- Job: keep twelve springy contact wires in line under their keys, and hold the rod they touch at the right height.
- Zero is the board's top face, under the middle of the rod; x along the rod, y towards the wires' roots.
- Rod: 2 mm thick, axis at z 7.45, length 160 mm. It drops in from above and is soldered at its ends.
- Wires: 0.4 mm, along y, at x ±6.85, ±20.55 and so on to ±75.35. Undersides at z 10.2 at rest; just ahead of the rod they sink to about z 7.5. They are fitted last, from above, and should stay within 0.4 mm of their line.
- Two M3 screws at x ±41.1, y −9, shared with the board.
- Plungers 6.2 mm wide, one over each wire, come down to z 4.8 and back to y −12.2.
- Wires and rod are live at 12 V and must be insulated from one another here.
- Four per instrument: 4,000 a year.

Insulation, twelve slots and three supports in one piece, 4,000 times a year, make this an ABS moulding. Everything opens upwards with 1° of draft, except the two screw holes, which are straight but only 2.4 mm deep, so a plain two-part mould does it, and rod and wires simply drop in.

The fence stands 2.4 to 4.4 mm ahead of the rod's axis, between it and the plungers. Its slots are 1 mm wide at the floor, which leaves a wire 0.3 mm each side, a little more higher up. The floor is at z 6, below the wire's lowest point, so a pressed wire rests only on the rod. The fence is 13 mm high, 2.4 mm over the wires at rest, and they cannot jump out.

Three forks at x 0 and ±41.1 fall midway between wires. Their grooves are 2.2 mm wide with the floor at z 6.45, and they end 0.5 mm below the rod's top, clear of the contacts. Two feet, 2.4 mm thick, take the board's own screws.

CAD program (FreeCAD, mm):

```python
"""Contact comb. A slotted fence that aims an octave's wires, with three forks that set its bus rod's height."""

import math

import FreeCAD as App
import Part
from FreeCAD import Vector

PITCH = 13.7
WIRE_D = 0.4
WIRE_H = 10.4
ROD_D = 2
ROD_HOLE = 2.2
CONTACT_GAP = 1.75
ROD_H = WIRE_H - WIRE_D / 2 - CONTACT_GAP - ROD_D / 2
ROD_END = 3.5
ROD_HALF = 5.5 * PITCH + ROD_END
FENCE_Y, FENCE_H, FENCE_SLOT, FORK_Y, COMB_FOOT, COMB_FOOT_T = (-4.4, -2.4), 13, (1, 6), 2.8, -9, 2.4  # the contact comb; y counts from the bus rod
PCB_HOLE_X = (-3 * PITCH, 3 * PITCH)
OCTAVE_WIRES = [(n - 5.5) * PITCH for n in range(12)]


def tapered(x, y, height):
    """A block between two x and two y, its sides leaning in by one degree."""
    inset = height * math.tan(math.radians(1))
    block = Part.makeWedge(
        x[0], 0, -y[1], -y[1] + inset, x[0] + inset,
        x[1], height, -y[0], -y[0] - inset, x[1] - inset,
    )
    return block.rotated(Vector(0, 0, 0), Vector(1, 0, 0), 90)


def rounded(width, depth, radius, z):
    """A centred rectangle with round corners, at height z."""
    x, y = width / 2 - radius, depth / 2 - radius
    corners = [(x, y, 0), (-x, y, 90), (-x, -y, 180), (x, -y, 270)]
    arcs = [Part.makeCircle(radius, Vector(cx, cy, z), Vector(0, 0, 1), a, a + 90) for cx, cy, a in corners]
    edges = []
    for arc, following in zip(arcs, arcs[1:] + arcs[:1]):
        edges += [arc, Part.makeLine(arc.Vertexes[-1].Point, following.Vertexes[0].Point)]
    return Part.Wire(edges)


def flared(across, width, z, height):
    """A slot's outline from z up, its sides leaning out by one degree."""
    low = width / 2
    high = low + height * math.tan(math.radians(1))
    corners = [(-low, z), (low, z), (high, z + height), (-high, z + height), (-low, z)]
    return Part.Face(Part.makePolygon([across * s + Vector(0, 0, h) for s, h in corners]))


(wide, floor), half = FENCE_SLOT, ROD_HALF + 1

comb = tapered((-half, half), FENCE_Y, FENCE_H)

inset = COMB_FOOT_T * math.tan(math.radians(1))
foot = Part.makeLoft(
    [rounded(7, 9.5, 1, 0), rounded(7 - 2 * inset, 9.5 - 2 * inset, 1 - inset, COMB_FOOT_T)],
    True,
    True,
)
feet = [foot.translated(Vector(x, COMB_FOOT + 1.25, 0)) for x in PCB_HOLE_X]

fork = tapered((-0.9, 0.9), (FENCE_Y[0] + 1, FORK_Y), ROD_H + 0.5)
forks = [fork.translated(Vector(x, 0, 0)) for x in (0, *PCB_HOLE_X)]
comb = comb.multiFuse(feet + forks)

rod_slot = flared(Vector(0, 1, 0), ROD_HOLE, ROD_H - ROD_D / 2, ROD_D)
rod_slot = rod_slot.translated(Vector(-half, 0, 0)).extrude(Vector(2 * half, 0, 0))
comb = comb.cut(rod_slot)

wire_slot = flared(Vector(1, 0, 0), wide, floor, FENCE_H).extrude(Vector(0, FENCE_Y[1] - FENCE_Y[0], 0))
for x in OCTAVE_WIRES:
    comb = comb.cut(wire_slot.translated(Vector(x, FENCE_Y[0], 0)))

for x in PCB_HOLE_X:
    comb = comb.cut(Part.makeCylinder(1.6, COMB_FOOT_T, Vector(x, COMB_FOOT, 0)))

result = comb.removeSplitter()
Part.show(result)
```
